We need the turning end of a robot joint: it takes torque from the gear's rigid ring to the next link. Heights count from the link's front face.

The link has a Ø84 recess, 2 mm deep, with ten M3 threads on a 74 mm circle (18°, then every 36°) and a 3 mm dowel at 180°. The gear ring is Ø65 outside and Ø51 inside, starts 7 mm up, and has twelve holes for M3 on a 59 mm circle, every 30° from 0°. The bearing's outer ring overhangs the link's screws from 16.5 mm up.

A housing seal rubs on Ø82 between 0.5 and 4.5 mm. In the middle a Ø12 cable tube is fixed to you, and the motor shaft's Ø15 nose, which ends 4.3 mm up, needs a 15 × 21 × 3 lip seal. Gear grease must stay in. Peak torque is 107 N m. A depot must be able to release the link from the side, with the gear still closed. 3,000 a year.

Two screw circles, a seal track and a gear seat have to fit in one thin disc. I turn it from 7075, for strength under small screw heads, and hard anodise it so that the seal doesn't wear a groove.

The disc is 10 mm thick at the rim, 2 mm of it in the link's recess. At 107 N m each of the twelve gear screws takes 302 N sideways and each of the ten link screws 289 N. The gear screws enter from the link side, in counterbores 3.5 mm deep, so their heads lie below the face.

The link's screws enter from the gear side. Their heads rest 8 mm up, open to a spanner from outside. With M3 × 16, they can back out 6 mm and leave the link before they touch the bearing, so they stay captive.

A 1 mm deep recess centres the gear ring, and an O-ring groove under it keeps the grease in. The lip seal has its pocket round the middle.

CAD program (OpenSCAD, mm):

```openscad
// Large output flange. Centres the circular spline, closes the gear room, and carries the seal on the rotor shaft's nose.

$fn = 96;
ring_fn = 240;
eps = 0.01;

// z counts from the link's front face, up toward the gear.
r = 45;
flange_z = 7;
head_z = 8;
mesh_r = 25.5;
bearing_r = 41;

seat_r = r - 3;  // the pilot of every link seat
drive_r = r - 4;  // nothing on a drive is wider, so that the housing and its seal slide over it
bolt_r = bearing_r - 3;
link_r = bolt_r - 1;
gear_bolt_r = mesh_r + 4;
gear_r = mesh_r + 7;
flange_ring_r = mesh_r + 1;  // O-ring, at the middle of its cord

seat_fit = 0.035;
lead_in = 0.5;
counterbore = 6.5;  // DIN 974-1, for ISO 4762 heads
seat_depth = 2;
link_angles = [18:36:342];
dowel_angle = 180;
dowel_d = 3;
dowel_hole = 5;
screw_hole_d = 3.4;
cord = 1;
groove_w = 1.5;
groove_depth = 0.75;
gear_screw_z = 1.5;
spline_rim_z = 8;
seal_h = 3;
inner_seal_r = 10.5;
inner_seal_z = flange_z - 1 - seal_h;
tube_r = 6;
gear_angles = [0:30:330];

head_chamfer = 0.8;
rim_chamfer = 0.2;
seal_chamfer = 0.3;


// Places on a circle, each with its x pointing outward.
module around(r, angles, z = 0) {
    for (a = angles)
        rotate([0, 0, a])
            translate([r, 0, z])
                children();
}

// A hole between two heights, open at both ends.
module bore(d, z0, z1) {
    translate([0, 0, z0 - eps])
        cylinder(d = d, h = z1 - z0 + 2 * eps);
}

// Cuts the screw and dowel holes of a flange that goes into a link seat.
module link_holes(top) {
    around(link_r, link_angles)
        bore(screw_hole_d, -seat_depth, top);
    around(link_r, [dowel_angle], -seat_depth - eps)
        cylinder(d = dowel_d + 0.1, h = dowel_hole + eps);
}

module gear_holes() {
    around(gear_bolt_r, gear_angles)
        bore(screw_hole_d, -seat_depth, flange_z);
    around(gear_bolt_r, gear_angles, -seat_depth - eps)
        cylinder(d = counterbore, h = gear_screw_z + seat_depth + eps);
}

// The section of a face groove, whose outer wall the O-ring lies against.
module ring_groove(ring_r, z) {
    groove_r = ring_r + (cord - groove_w) / 2;
    translate([groove_r - groove_w / 2, z - groove_depth])
        square([groove_w, groove_depth + eps]);
}

module output_flange_profile() {
    pilot = seat_r - seat_fit;
    relief = flange_z - 1;
    land = mesh_r - 1;
    polygon([
        [tube_r, -seat_depth],
        [pilot - lead_in, -seat_depth],
        [pilot, -seat_depth + lead_in],
        [pilot, 0],
        [drive_r, 0],
        [drive_r, head_z - head_chamfer],
        [drive_r - head_chamfer, head_z],
        [gear_r + rim_chamfer, spline_rim_z],
        [gear_r, spline_rim_z - rim_chamfer],
        [gear_r, flange_z],
        [land, flange_z],
        [land, relief],
        [inner_seal_r + seal_chamfer, relief],
        [inner_seal_r, relief - seal_chamfer],
        [inner_seal_r, inner_seal_z],
        [tube_r, inner_seal_z]
    ]);
}

difference() {
    rotate_extrude($fn = ring_fn)
        difference() {
            output_flange_profile();
            ring_groove(flange_ring_r, flange_z);
        }
    link_holes(head_z);
    gear_holes();
}
```
